- Carries a short cross shaft in a robot's wrist, with a spur pinion on its outer end and a small bevel gear on its inner end.
- Datum: the bevel gears' apex, y along the shaft, outward.
- Two ball bearings, 25 × 47 × 12 mm, lie from y = 38 to 50 and from 78 to 90. A 28 mm collar on the shaft parts their inner rings.
- The wrist casting has a 54 mm bore from y = 37 to 66. From there a pocket 76 mm wide opens outward, with six M5 threads on a 64 mm circle in its floor.
- Bearings, shaft and bevel gear are built in on the bench, and go in from outside as one unit.
- Loads at peak: 480 N from the pinion at y = 104, 900 N from the bevel gear at y = 21. Up to 3,030 rpm, in grease.
- 200 a year.

The bearing seats need 47 mm and the casting's bore gives 54, so the wall is 3.5 mm. That would be thin for aluminium in a press fit, but C45 holds it, and the loads stay below 1 kN per gear.

It is turned from bar, 52 mm long from y = 38 to 90. A 53.96 mm pilot centres it in the casting. The flange, 75 mm across and 10 mm thick, rests on the pocket's floor and takes six M5 screws in 5.5 mm holes. Everything passes in from outside, as the bench-built unit requires.

Between the seats a 41 mm land gives each outer ring its shoulder. It is 27.8 mm long against the shaft's 28 mm collar. The 0.2 mm of play keeps the two ball bearings from being clamped against each other when the gears are screwed tight.

The bearings' centres are 40 mm apart, while the gears overhang them by 20 and 23 mm.

CAD program (build123d, mm):

```python
"""Lower housing. z runs along the shaft, outward from the bevel gears' apex; the brief calls it y."""

import math
from typing import NamedTuple
from build123d import *

PITCH = {3: 0.5, 4: 0.7, 5: 0.8, 6: 1, 8: 1.25, 10: 1.5, 12: 1.75, 16: 2, 20: 2.5}
TAP_DRILL = {3: 2.5, 4: 3.3, 5: 4.2, 6: 5, 8: 6.8, 10: 8.5, 12: 10.2, 16: 14, 20: 17.5}
CLEAR = {3: 3.4, 4: 4.5, 5: 5.5, 6: 6.6, 8: 9, 10: 11, 12: 13.5, 16: 17.5, 20: 22}
SINK = {5: 10, 6: 11, 8: 15, 10: 18, 12: 20, 16: 26, 20: 33}
POINT = 0.3  # a drill's point, in diameters
SLIP = 0.04
GRIP = 0.012


def circle(d, count, start=0):
    """Points evenly spaced on a circle."""
    return at_angles(d, [start + 360 * k / count for k in range(count)])


def at_angles(d, angles):
    return [(d / 2 * math.cos(math.radians(a)), d / 2 * math.sin(math.radians(a))) for a in angles]


def up(z):
    return Plane.XY.offset(z)


def steps(z, *runs):
    """A contour of (diameter, z) from z upward; a run is (diameter, end) or a cone (first, last diameter, end)."""
    points = []
    for *sizes, end in runs:
        points += [p for p in ((sizes[0], z), (sizes[-1], end)) if p not in points[-1:]]
        z = end
    return points


def outline(outside, inside=None, edge=0.5):
    """The closed half section of a round piece, its square outer edges chamfered."""
    inside = inside or [(0, outside[0][1]), (0, outside[-1][1])]
    loop = outside + [p for p in inside[::-1] if p not in outside]
    points = []
    for before, corner, after in zip(loop[-1:] + loop, loop, loop[1:] + loop[:1]):
        a, b = (Vector((p[0] - corner[0]) / 2, p[1] - corner[1]) for p in (before, after))
        if edge and corner[0] and a.cross(b).Z < 0 and abs(a.dot(b)) < 1e-6 and min(a.length, b.length) > 2 * edge:
            points += [(corner[0] + 2 * edge * v.X, corner[1] + edge * v.Y) for v in (a.normalized(), b.normalized())]
        else:
            points.append(corner)
    return points


def polygon(points, radius=0):
    turn = sum(a[0] * b[1] - a[1] * b[0] for a, b in zip(points, points[1:] + points[:1]))
    with BuildSketch() as sketch:
        Polygon(*(points if turn > 0 else points[::-1]), align=None)
        if radius:
            fillet(sketch.vertices(), radius)
    return sketch.sketch


def turn(section, plane=Plane.XY, mode=Mode.ADD):
    """Revolves a half section of (diameter, z) about the plane's normal."""
    half = plane.location * (Plane.XZ * polygon([(d / 2, z) for d, z in section]))
    return revolve(half, Axis(plane.origin, plane.z_dir), mode=mode)


class Holes(NamedTuple):
    """Holes that start on a plane. tap and tap through: d is the thread; drill: through; flat and ream: blind; sink: a countersink."""

    plane: Plane
    points: list
    kind: str
    d: float
    depth: float
    sink: float = 0

    def drilled(self):
        """The drill's diameter, and the depth of its tip."""
        if self.kind in ("tap", "tap through"):
            d = TAP_DRILL[self.d]
            return d, round(self.threaded() + 2 * PITCH[self.d] + POINT * d, 1)
        d = self.d - 0.3 * (self.kind == "ream")
        return d, self.depth if self.kind == "flat" else round(self.depth + (0.2 if self.kind == "ream" else 1) + POINT * d, 1)

    def threaded(self):
        return self.depth + 2.5 * PITCH[self.d] * (self.kind == "tap through")

    def section(self):
        d, tip = self.drilled()
        wide = self.threaded() if self.kind.startswith("tap") else self.depth
        foot = [] if self.kind == "flat" else [(d, POINT * d - tip)] + [(d, -wide)] * (d != self.d)
        mouth = [(self.d, (self.d - self.sink) / 2), (self.sink, 0)] if self.sink else [(self.d, 0)]
        return [(0, -tip), *foot, (self.d, -wide), *mouth, (0, 0)]

    def places(self, frame=Location(), lift=0):
        """Where screws sit whose heads bear lift over the holes' mouths."""
        return [frame * self.plane.location * Pos(x, y, lift) for x, y in self.points]

    def threads(self):
        ends = lambda p: [tuple(self.plane.from_local_coords((*p, z))) for z in (0, -self.depth)]
        return [{"male": False, "d": self.d, "pitch": PITCH[self.d], "from": ends(p)[0], "to": ends(p)[1]} for p in self.points]


def bolt_holes(plane, points, size, depth, sunk=0):
    """Clearance holes for screws of that size, with a counterbore or spot face if sunk."""
    return [Holes(plane, points, "flat", SINK[size], sunk)] * bool(sunk) + [Holes(plane, points, "drill", CLEAR[size], depth)]


def cut_away(cutters):
    if cutters:
        add(cutters, mode=Mode.SUBTRACT)


def drill(holes):
    cutters = [turn(hole.section(), mode=Mode.PRIVATE) for hole in holes]
    cut_away([place * cutter for hole, cutter in zip(holes, cutters) for place in hole.places()])


class Bearing(NamedTuple):
    name: str
    bore: float
    outside: float
    width: float
    grams: float
    taper: float = 0
    grip: float = GRIP  # of the outer ring

    def seat(self):
        return self.outside - self.grip

    def journal(self):
        return self.bore + GRIP


class Key(NamedTuple):
    """A parallel key to DIN 6885; it lies on the +X side of its shaft."""

    w: float
    h: float
    length: float
    depth: float = 3.5

    def reach(self, shaft):
        return shaft / 2 - self.depth + self.h + 0.3


class Mitre(NamedTuple):
    """A straight mitre gear. From the apex lie its toe, the start of its bore, and the shoulder behind its shim."""

    module: float
    teeth: int
    toe: float
    recess: float
    shoulder: float
    hub: float
    bore: float
    key: Key


CROSS_BEARING = Bearing("ball bearing 6005", 25, 47, 12, 80)
SMALL_KEY = Key(6, 4, 16, 2.5)
SHAFT_D = {4: 50, 5: 35, 6: 20}
SMALL_MITRE = Mitre(2, 24, 17, 17, 38, 34, SHAFT_D[6], SMALL_KEY)
BARREL_END = 66
CROSS_IN, CROSS_OUT = SMALL_MITRE.shoulder, 90
LOWER_PILOT, LOWER_FLANGE, LOWER_BOLTS = 54, (75, 10), circle(64, 6)  # the casting's bore; the flange's diameter and thickness; the screws' places
CROSS_SEATS = steps(CROSS_IN, (CROSS_BEARING.seat(), CROSS_IN + CROSS_BEARING.width), (41, CROSS_OUT - CROSS_BEARING.width - 0.2), (CROSS_BEARING.seat(), CROSS_OUT))
LOWER_HOUSING = outline(steps(CROSS_IN, (LOWER_PILOT - SLIP, BARREL_END), (LOWER_FLANGE[0], BARREL_END + LOWER_FLANGE[1]), (LOWER_PILOT, CROSS_OUT)), CROSS_SEATS)
LOWER_HOUSING_HOLES = bolt_holes(up(BARREL_END + LOWER_FLANGE[1]), LOWER_BOLTS, 5, LOWER_FLANGE[1])
section = LOWER_HOUSING
holes = LOWER_HOUSING_HOLES
notches = ()

with BuildPart() as piece:
    turn(section)
    for notch in notches:
        turn(notch.section(), mode=Mode.SUBTRACT)
    drill(holes)

result = piece.part
```
